Short posts lift the tray frame of an outdoor cargo robot above its chassis. Design one post. Datum: the centre of its foot.

- Foot: welded on top of a 40 mm square steel rail with 1.5 mm walls, running along the robot.
- Head: a 40 × 40 × 2 mm steel cap, its underside 48 mm above the datum, is welded on and carries a cross member.
- Load: 1,500 N straight down when a kerb is hit fully laden. Hard braking adds about 85 N fore and aft at the head.
- Rain and condensation must not stay inside anything hollow.
- The frame is powder-coated in an oven after welding.
- Yearly need: 240.

The strength needed is small; what matters is where the load lands. A 40 mm square tube with 1.5 mm walls is as wide as the rail, so two of its walls stand right over the rail's side walls. The load goes down those and doesn't dent the rail's thin top. Those two have some 120 mm² between them, so 1,500 N is about 13 MPa.

S235 tube sawn to 48 mm needs no other forming, and welds to rail and cap with the same settings as the rest of the frame.

With the cap on, the post is a closed box. A slot through its rear wall, 6 mm wide and 9 mm high, lets hot air out in the coating oven and water out later. It is open down to the rail: a round 6 mm hole with its lower edge 3 mm above the rail would keep a puddle up to 3 mm deep, about 4 cm³, and the brief allows none. The foot's weld must stop short of the slot on both sides, or it would dam it. The rear wall crosses the rail, so the two walls that carry the load stay whole.

CAD program (build123d, mm):

```python
"""Riser."""

from functools import cache
from build123d import *

CUT = Mode.SUBTRACT
RAIL = 40
RAIL_WALL = 1.5
TUBE = 30
TUBE_R = 3
RAIL_Z = 290
CHASSIS_TOP = RAIL_Z + RAIL / 2
UPPER_Z = 375
RISER_CAP_T, RISER_DRAIN = 2, (6, 9)  # the drain slot's width and height
RISER_H = UPPER_Z - TUBE / 2 - CHASSIS_TOP - RISER_CAP_T


def tube(size, wall, start, end, plane, width=None):
    width = width or size
    with BuildSketch(plane.offset(start)) as section:
        RectangleRounded(width, size, TUBE_R)
        RectangleRounded(width - 2 * wall, size - 2 * wall, TUBE_R - wall, mode=CUT)
    extrude(section.sketch, end - start)


@cache
def make_riser():
    """The drain slot is open at the foot, and the weld stops short of it on both sides."""
    with BuildPart() as part:
        tube(RAIL, RAIL_WALL, 0, RISER_H, Plane.XY)
        with BuildSketch(Plane.YZ.offset(RAIL / 2)):
            SlotOverall(2 * RISER_DRAIN[1], RISER_DRAIN[0], rotation=90)  # its lower half lies below the foot
        extrude(amount=-RAIL_WALL, mode=CUT)
    return part.part


result = make_riser()
```
